All motor and encoder cables of a welding robot enter through this panel, and an equal one serves its positioner: 800 a year. It closes a window in a cast iron wall. Datum: panel centre on the casting, x to the right, y up.

- Casting: M5 threads at (±106, ±32) and (6, ±32). Its flat face ends 42 mm above centre.
- Power socket at (−70, 0): body 52.4 across, four M4 screws on a 49.2 square.
- Encoder socket at (75, 0): body 41.4 across, four M3 screws on a 39.7 square.
- Backup board, 72 × 42, centred at (6, 0). It must come out forwards on its own lid while the sockets stay; the lid shares the screws at x 6.
- Press-in M5 earth stud at (−39, −17), bonded to panel and casting.
- Tugged cables pull with a few hundred newtons; spatter and dust.

Everything here is holes in a flat sheet, so the panel is laser cut from S235, tumbled and powder coated.

The sockets' screws need threads, since nuts behind the panel could not be reached once it is on. That sets 4 mm of thickness: an M4 then has nearly six turns and an M3 eight.

The outline is 230 × 78 with 5 mm corners, which covers the outer screws and stays 3 mm below the end of the casting's face. The socket holes are 53 and 42, a little over the bodies. The window for the board is 74 × 44, so the board passes with 1 mm all round. About 11 mm of steel remains between window and encoder socket, and 12.5 mm on the other side, where the earth stud's 5 mm hole sits.

The coat is masked round the stud and under the screws, so that the earth path is bare metal.

CAD program (CadQuery, mm):

```python
"""Connector plate."""

import cadquery as cq

TAP_SIZE = {3: 3, 4: 4}
CLEARANCE = {5: 5.5}

PANEL_WIDE = 230
PANEL_HIGH = 78
BOARD_AT = (6, 0)
PLATE_POINTS = [(x, y) for x in (-106, 106) for y in (-32, 32)]
LID_POINTS = [(BOARD_AT[0], y) for y in (-32, 32)]
POWER_SOCKET = (-70, 0)
ENCODER_SOCKET = (75, 0)

PANEL = 4
# Box sockets to MIL-DTL-5015: at, pitch, screw, hole
SOCKETS = [(POWER_SOCKET, 49.2, 4, 53), (ENCODER_SOCKET, 39.7, 3, 42)]  # shells 36 and 28: neither takes the other's plug
BOARD = (72, 42)
BATTERY_WINDOW = (BOARD[0] + 2, BOARD[1] + 2)
EARTH_STUD_HOLE = (-39, -17)  # the coat is masked round it and under the plate's screws

battery_window = (
    cq.Workplane("XY")
    .box(*BATTERY_WINDOW, PANEL, centered=(True, True, False))
    .edges("|Z")
    .fillet(2)
    .translate((*BOARD_AT, 0))
)

plate = (
    cq.Workplane("XY")
    .box(PANEL_WIDE, PANEL_HIGH, PANEL, centered=(True, True, False))
    .edges("|Z")
    .fillet(5)
    .cut(battery_window)
    .faces(">Z")
    .workplane(origin=(0, 0, PANEL))
    .pushPoints(PLATE_POINTS + LID_POINTS)
    .hole(CLEARANCE[5])
    .pushPoints([EARTH_STUD_HOLE])
    .hole(5)
)

for at, pitch, screw, hole in SOCKETS:
    plate = (
        plate.faces(">Z")
        .workplane(origin=(*at, PANEL))
        .hole(hole)
        .rarray(pitch, pitch, 2, 2)
        .hole(TAP_SIZE[screw])
    )

result = plate
```
